Each of a robot's eighteen joint drives needs a ring that holds its output bearing and centres the drive in the leg or frame, so 180 are made a year. Measured from the mounting plate's face, positive towards the motor, the 60 × 76 × 8 crossed roller bearing is centred at 0; the plate has an 83 H7 bore, is 6.35 or 9.53 mm thick, and has six M4 threads on a 114 mm circle. A sensor flange of 124 mm outside diameter sits behind, with a 96 mm recess from 3 mm and a flat face at 6.5 mm, where grease must be sealed in. The worst load is 3.7 kN, 52 mm from the bearing's middle, and the drive has to stay closed when it is taken off.

The load tilts the bearing with 3.7 × 52 = 192 Nm, so its whole outer ring should sit in one piece. I turn that piece from 7075-T6, with the bore and both pilots on one axis.

The bearing rests against a lip with a 70.5 mm opening, and a ring nut in an M78 × 1 thread clamps it from the front. A relief between seat and thread lets the nut reach the bearing. The sleeve outside is 82.97 mm across and pilots the drive in the plate, with 2.5 mm of wall over the thread.

A 3 mm flange is clamped by the six M4 screws, and a short 95.97 mm step centres the sensor. A 74.4 mm seat and a 1.2 mm gap hold a 71 × 1.5 O-ring against the sensor's face. Two sunk M3 screws keep the drive closed off the robot. Six curved windows between the screws lighten the flange.

The part in build123d (millimetres):

```python
"""Bearing ring. Holds the whole outer ring of the output bearing in one bore; its sleeve is the drive's pilot in the mounting plate."""

import math
from build123d import *

FIT = 0.03  # play of a pilot or pin, taken off the shaft
CLEAR = {3: 3.4, 4: 4.5, 5: 5.5, 6: 6.6}
SUNK, SUNK_UNDER = 2.24, 0.1  # ISO 10642: the head in diameters, and how far it lies under the face
SINK = {d: round(SUNK * d + 2 * SUNK_UNDER, 2) for d in (3, 5)}
FLANGE_D = 124
FLANGE_PCD = 114
FLANGE_Z = (3, 8, 12)
CLOCK = 30  # angle of the first M4 hole from +x
CROSS = (60, 76, 8)  # crossed roller ring RA6008, centred on z = 0
CROSS_LIP = 70.5
SLEEVE_D = 83
NUT_D = 78
NUT_Z = (-10, -CROSS[2] / 2)
NUT_RELIEF = (78.4, -5.7, -3.7)  # diameter and z; it ends past the nut, which so clamps the narrowest ring that is sold
O_RING_SEAT = 74.4
O_RING_GAP = 1.2
FLANGE_POCKET = (55, 10, 23)
SPOKE_Z = (6.5, 9.5)
BEARING_RING = [(SLEEVE_D - FIT, NUT_Z[0], 0.5), (SLEEVE_D - FIT, 0), (FLANGE_D, 0, 0.3), (FLANGE_D, FLANGE_Z[0]), (96 - FIT, FLANGE_Z[0]), (96 - FIT, 4.5, 0.3), (SLEEVE_D, 4.5), (SLEEVE_D, 6, 0.3),
                (O_RING_SEAT, 6), (O_RING_SEAT, SPOKE_Z[0] - O_RING_GAP), (CROSS_LIP, SPOKE_Z[0] - O_RING_GAP), (CROSS_LIP, CROSS[2] / 2), (CROSS[1], CROSS[2] / 2),
                (CROSS[1], NUT_RELIEF[2], 0.4), NUT_RELIEF[::2], NUT_RELIEF[:2], (NUT_D, NUT_RELIEF[1]), (NUT_D, NUT_Z[0])]
DOWN = (Align.CENTER, Align.CENTER, Align.MAX)


def polar(r, angle):
    return r * math.cos(math.radians(angle)), r * math.sin(math.radians(angle))


def ring_of(pcd, count, first=0):
    return [polar(pcd / 2, first + k * 360 / count) for k in range(count)]


FLANGE_HOLES = ring_of(FLANGE_PCD, 6, CLOCK)
CLOSING_HOLES = ring_of(FLANGE_PCD, 2, CLOCK + 8)


def chamfered(outline):
    """The corners (r, z) of a turned outline, each as one point or as the two ends of its chamfer."""
    spots = [Vector(p[0] / 2, p[1]) for p in outline]
    return [[tuple(b + (n - b).normalized() * p[2])[:2] for n in (a, c)] if len(p) > 2 else [(b.X, b.Y)]
            for p, a, b, c in zip(outline, spots[-1:] + spots, spots, spots[1:] + spots)]


def polygon(points):
    face = Face(Wire.make_polygon(points))
    return face if face.normal_at().Z > 0 else Face(Wire.make_polygon(points[::-1]))


def section(outline):
    return Plane.XZ * polygon([p for corner in chamfered(outline) for p in corner])


def arc_slots(r, width, arc, count, first):
    """Curved slots round the origin; first is the angle of one's middle."""
    with BuildSketch() as slots:
        for k in range(count):
            middle = first + k * 360 / count
            SlotArc(Edge.make_circle(r, start_angle=middle - arc / 2, end_angle=middle + arc / 2), width)
    return slots.sketch


def drill(spots, d, plane=Plane.XY, depth=None):
    """Holes into the piece that is being built, against the plane's normal; without a depth they go right through."""
    with Locations(plane), Locations(*spots):
        Cylinder(d / 2, depth or 600, align=DOWN if depth else Align.CENTER, mode=Mode.SUBTRACT)


def countersink(spots, d, across, plane=Plane.XY):
    """90 degree mouths on holes that enter against the plane's normal."""
    with Locations(plane), Locations(*spots):
        Cone(d / 2, across / 2, (across - d) / 2, align=DOWN, mode=Mode.SUBTRACT)


def underside(z):
    """A plane at that z which looks down; its x is the piece's, so spots on it are flipped."""
    return Plane((0, 0, z), x_dir=(1, 0, 0), z_dir=(0, 0, -1))


def flipped(spots):
    return [(x, -y) for x, y in spots]


with BuildPart() as ring:
    revolve(section(BEARING_RING))
    extrude(arc_slots(*FLANGE_POCKET, len(FLANGE_HOLES), 0), FLANGE_Z[0], both=True, mode=Mode.SUBTRACT)
    drill(FLANGE_HOLES, CLEAR[4])
    drill(CLOSING_HOLES, CLEAR[3])
    countersink(flipped(CLOSING_HOLES), CLEAR[3], SINK[3], underside(0))

result = ring.part
```
